This is the fixed top of a round payload can, 150 mm across, that hangs under a drone and is also what the drone lands on. From the centre of its underside, four posts of 10 mm diameter stand 5 mm up at radius 55 mm, at 45° to the nose, held by M3x10 screws from below; the can's collar, 145 mm inside and 148.6 mm outside, meets the underside and takes M3x10 screws from above at radius 68 mm on the same lines. A battery slides past 9.4 mm above the underside, a battery stop between the posts reaches 72 mm from the centre, and a straight driver must reach frame screws with 4.5 mm heads overhead, 65 mm out and 12 mm either side of each line; landing pushes the collar up with 59 N, and we make ten a year.

Landing load enters at the edge and leaves at the posts, so those two places need the material and the rest can be thin.

The lid is a 2 mm disc with a 2 mm rim, 9 mm high, which stays under the battery's path and clears the stop by 1 mm. At each post a pad 12 mm wide and 5 mm thick takes in both screws. With 14.7 N acting 18 mm from the post, the section beside the screw hole sees about 7.5 N/mm², which PETG carries easily. An M3x10 screw has 5 mm left to grip beyond the pad.

Ribs 1.8 mm wide join the pads in a square, and two more run to the rim. Eight 6 mm holes let the driver and the screws through, so the lid stays on when a frame screw is undone.

It is filament-printed on its flat underside with the ribs up, without support.

The model, in CadQuery:

```python
"""Lid."""

from math import cos, radians, sin
import cadquery as cq

ARM_ANGLES = (315, 135, 45, 225)    # from the nose: rotors 1 to 4
LEG_SCREWS = [(65, -12), (65, 12)]
M3_HOLE = 3.4
CAN_R = 75
LID_H = 9
LID_T, LID_RIM, LID_RIB, LID_BOSS_H, LID_SCREW_R, DRIVER_HOLE = 2, 2, 1.8, 5, 68, 6
MOUNT_R, MOUNT_POST_D = 55, 10


def turned(x, y, angle):
    a = radians(angle)
    return x * cos(a) - y * sin(a), x * sin(a) + y * cos(a)


def on_arms(points):
    """Points given along an arm, for all four arms."""
    return [turned(x, y, a) for a in ARM_ANGLES for x, y in points]


POSTS = on_arms([(MOUNT_R, 0)])
LID_SCREWS = on_arms([(LID_SCREW_R, 0)])

lid = (
    cq.Workplane("XY")
    .circle(CAN_R)
    .extrude(LID_H)
    .faces(">Z").edges().fillet(1.2)
    .faces("<Z").edges().chamfer(0.5)
)
floor = cq.Workplane("XY", origin=(0, 0, LID_T))
lid = lid.cut(floor.circle(CAN_R - LID_RIM).extrude(LID_H))

# Pads under the posts, ribs from one to the next, and two more from these ribs to the rim
rib_h = LID_BOSS_H - LID_T
post_x = POSTS[0][0]
pads = (
    floor.polarArray((MOUNT_R + CAN_R) / 2, 45, 360, 4)
    .rect(CAN_R - MOUNT_R + 14, MOUNT_POST_D + 2)
    .extrude(rib_h)
    .edges("|Z").fillet(4)
)
frame = (
    floor.rect(2 * post_x + LID_RIB, 2 * post_x + LID_RIB)
    .rect(2 * post_x - LID_RIB, 2 * post_x - LID_RIB)
    .extrude(rib_h)
)
rim_ribs = (
    floor.pushPoints([(-(post_x + CAN_R) / 2, 0), ((post_x + CAN_R) / 2, 0)])
    .rect(CAN_R - post_x, LID_RIB)
    .extrude(rib_h)
)
ribs = frame.union(pads).union(rim_ribs).intersect(floor.circle(CAN_R - 1).extrude(rib_h))
lid = lid.union(ribs)

lid = lid.cut(
    cq.Workplane("XY").pushPoints(POSTS + LID_SCREWS).circle(M3_HOLE / 2).extrude(LID_H)
)
# with the can's lower part off, a straight driver reaches the frame screws
lid = lid.cut(
    cq.Workplane("XY").pushPoints(on_arms(LEG_SCREWS)).circle(DRIVER_HOLE / 2).extrude(LID_H)
)

result = lid
```
